The nozzle tube of a handheld laser welding head slides to set the focus and is locked by a slit collet. Your part is the hand-turned sleeve that drives the collet home.

Datum is the front face of the fixed nose, measured forward (+) and back (−). The nose has a male M18 × 1 thread from 0 to −11.5 and a 23 mm boss from −14.5. When tight, the collet stands out to +3; its front face is a ring from 11 to 14.4 mm in diameter, with a 0.3 mm chamfer out to its 15 mm body. The tube is 10.97 mm in diameter and runs through the middle. Its 17 mm head, with a 3 mm cone behind it, must stop against your sleeve when pushed in with 30 N.

Tightening torque is 2 N m by gloved hand, with a spanner as a fallback. Spatter is normal. Yearly need: 1,500.

A torque of 2 N m on M18 makes about 2/(0.2 × 0.018) = 560 N of thrust, all of it on the collet's small front face. The sleeve therefore has a 4.3 mm thick floor there. Its 11.2 mm hole passes the tube and stops the tube's cone.

It is turned from 6061-T6 and anodised. The outside is 21 mm in diameter, which leaves 1.5 mm over the thread and 1.2 mm under the ten grip flutes. A 17 mm hexagon, 3.3 mm long, at the front takes the spanner.

The thread starts 1.6 mm behind the floor, after a relief for the tap. About 1.4 mm of further tightening is left before the nose meets that relief. At the back, 2.5 mm stays free in front of the boss, so the sleeve always closes on the collet first.

The model, in OpenSCAD:

```openscad
// Collet sleeve, with its front face on x = 0 and x running back.
// When tight, that face is at +7.3 from the nose's front face.

$fn = 180;

SLEEVE_L = 19.3;
SLEEVE_D = 21;
SLEEVE_WALL = 4.3;
SLEEVE_AF = 17;
SLEEVE_HEX_L = 3.3;
TUBE_D = 11;
FLUTES = 10;
FLUTE_D = 4;
FLUTE_DEPTH = 0.3;
eps = 0.01;

// (x, diameter), from front to back
SLEEVE_OUTSIDE = [
    [0, 17.9],
    [0.3, 18.5],
    [SLEEVE_HEX_L, 18.5],
    [SLEEVE_HEX_L, SLEEVE_D - 1.6],
    [SLEEVE_HEX_L + 1.5, SLEEVE_D],
    [SLEEVE_L - 0.5, SLEEVE_D],
    [SLEEVE_L, SLEEVE_D - 1]
];
SLEEVE_INSIDE = [
    [0, TUBE_D + 0.2],
    [SLEEVE_WALL, TUBE_D + 0.2],
    [SLEEVE_WALL, 17],
    [SLEEVE_WALL + 1.6, 17],
    [SLEEVE_WALL + 1.6, 18],
    [SLEEVE_L, 18]
];

module hexagon(flats) {
    circle(r = flats / sqrt(3), $fn = 6);
}

// Revolves the (x, diameter) points, with x going up the z axis.
module turn(outside, inside) {
    back_to_front = [for (i = [len(inside) - 1 : -1 : 0]) inside[i]];
    rotate_extrude()
        polygon([for (p = concat(outside, back_to_front)) [p[1] / 2, p[0]]]);
}

module hex_cutter() {
    translate([0, 0, -eps])
        linear_extrude(SLEEVE_HEX_L + eps)
            difference() {
                circle(r = SLEEVE_D);
                rotate(30) hexagon(SLEEVE_AF);
            }
}

module flutes(d, depth) {
    for (k = [0 : FLUTES - 1])
        rotate((k + 0.5) * 360 / FLUTES)
            translate([d / 2 + FLUTE_D / 2 - depth, 0, -eps])
                cylinder(d = FLUTE_D, h = SLEEVE_L + 2 * eps);
}

module sleeve() {
    rotate([90, 0, 90])
        difference() {
            turn(SLEEVE_OUTSIDE, SLEEVE_INSIDE);
            hex_cutter();
            flutes(SLEEVE_D, FLUTE_DEPTH);
        }
}

sleeve();
```
